- Seat for a swivel castor under a mobile robot's rocker.
- Castor: top plate 77 x 67 x 2.5 mm, four M8 screws on 61.5 x 51.5 mm, put in from below. Datum: the swivel axis.
- Rocker: steel plate, 12 mm thick, standing upright. At the front it stands on the pad, across its middle. At the rear its face is 50 mm from the swivel axis, and the pad must reach it. One piece should serve both places.
- Load: up to 500 N from the wheel, which trails 30 mm from the swivel axis in any direction.
- Castors are replaced in service, and there is no access for a spanner above.
- 480 a year.

The rear position is the hard one, because there the pad is a bracket held along one edge. The wheel can trail away from the rocker, so the moment at that edge is 500 N × 80 mm = 40 N m. A 100 mm wide pad of 10 mm steel sees 6 × 40,000 / (100 × 10²) = 24 MPa.

The pad is a 100 mm square, since half of it just reaches the rocker's face. Being square, it has no wrong way round at the front either. It also leaves more than 11 mm round the castor's plate.

The M8 threads go straight into the pad, so a castor changes with one key from below. The 10 mm thickness gives them more than one diameter of thread. S235 welds to the rocker. The outline is laser-cut with 5 mm corners, and the holes are tapped.

The model, in CadQuery:

```python
"""Castor pad."""

import cadquery as cq

CASTOR_HOLES = (61.5, 51.5)
PAD, PAD_T = 100, 10

pad = (
    cq.Workplane("XY")
    .rect(PAD, PAD)
    .extrude(PAD_T)
    .edges("|Z")
    .fillet(5)
    .faces(">Z")
    .workplane(origin=(0, 0, PAD_T))
    .rarray(*CASTOR_HOLES, 2, 2)
    .hole(8)
)

result = pad
```
